The touch screen of a kitchen machine swings on an arm under the machine's floor. Your part is the arm's pivot, with both end stops built in.

Datum is the pivot's axis, a fixed upright shoulder screw of 12 mm diameter. Between the pad above and the screw's head are 25 mm; three washers, none wider than 36 mm, take 5 of them. One of the three is a wave washer of 1.2 mm sheet, 2.5 mm high when free and pressed to 2 mm here. The arm is a stainless tube, 40 mm wide and 20 mm high. Its end face is upright, 35 mm from the axis.

A fixed pin of 12 mm diameter stands 25 mm from the axis and reaches 13 mm below the pad. Seen from above and counted anticlockwise from the arm, it is at 146° at one end of the swing and at 243° at the other.

The screen's side weighs 4 kg. Somebody may push with 50 N, 380 mm out, against a stop. 150 a year.

Pivot, stops and arm seat all have the same upright outline, so I cut the hub from 20 mm stainless 304 plate by laser and ream only the bore. Twenty millimetres is what the washers leave on the shoulder. Rolled plate may be 1 mm over, though, and at 25 − 3 − 1.2 = 20.8 mm the wave washer is flat and the arm jams. So the plate is measured first, and a hub over 20.5 mm has one face milled down to 20 mm.

The bore is 12.1 mm. Its play of 0.1 mm over a length of 20 mm lets the screen drop by about 2 mm at 380 mm.

A disc of 64 mm diameter has a gap in its rim in which the fixed pin runs. The gap's two sides are flat and set back by the pin's radius, so that they meet it squarely after 97° of swing. Inside the gap a core of 36 mm diameter remains, 1 mm clear of the pin and as wide as the largest washer.

A push of 50 N puts 50 × 380 / 25 = 760 N on the pin, over a contact 12 mm high. Toward the arm a 44 mm wide block ends in a flat face, 2 mm wider than the tube on each side for the weld.

The part in CadQuery (millimetres):

```python
"""Pendant hub. The pivot's axis is Z, and the arm lies toward -Y; z = 0 is the bench, 62 mm below the pad's underside."""

import math
import cadquery as cq

BASE_BOTTOM = 70
PENDANT_TURN = 29
PENDANT_RANGE = (-2, 95)
PAD_T = 8
PIVOT_T = 20
PIVOT_SHIM = 1
PIVOT_STOP_R = 25
PIVOT_STOP_D = 12
PIVOT_TOP = BASE_BOTTOM - PAD_T - PIVOT_SHIM
PIVOT_Z = PIVOT_TOP - PIVOT_T
SWING_W = 40
SWING_START = -35


def XY(z=0):
    return cq.Workplane("XY", origin=(0, 0, z))


def polar(r, degrees, about=(0, 0)):
    return about[0] + r * math.cos(math.radians(degrees)), about[1] + r * math.sin(math.radians(degrees))


first, last = (180 - PENDANT_TURN - end for end in PENDANT_RANGE[::-1])
gap = [polar(r, a, polar(PIVOT_STOP_D / 2, a + turn)) for a, turn, radii in ((first, -90, (10, 60)), (last, 90, (60, 10))) for r in radii]

hub = XY(PIVOT_Z).circle(32).extrude(PIVOT_T)
hub = hub.cut(XY(PIVOT_Z).polyline(gap).close().extrude(PIVOT_T))  # the stop pin runs in this gap
hub = hub.union(XY(PIVOT_Z).circle(PIVOT_STOP_R - PIVOT_STOP_D / 2 - 1).extrude(PIVOT_T))
hub = hub.union(
    XY(PIVOT_Z)
    .center(0, (SWING_START - 10) / 2)
    .rect(SWING_W + 4, -10 - SWING_START)
    .extrude(PIVOT_T)
)
hub = hub.cut(XY(PIVOT_Z).circle(12.1 / 2).extrude(PIVOT_T))

result = hub
```
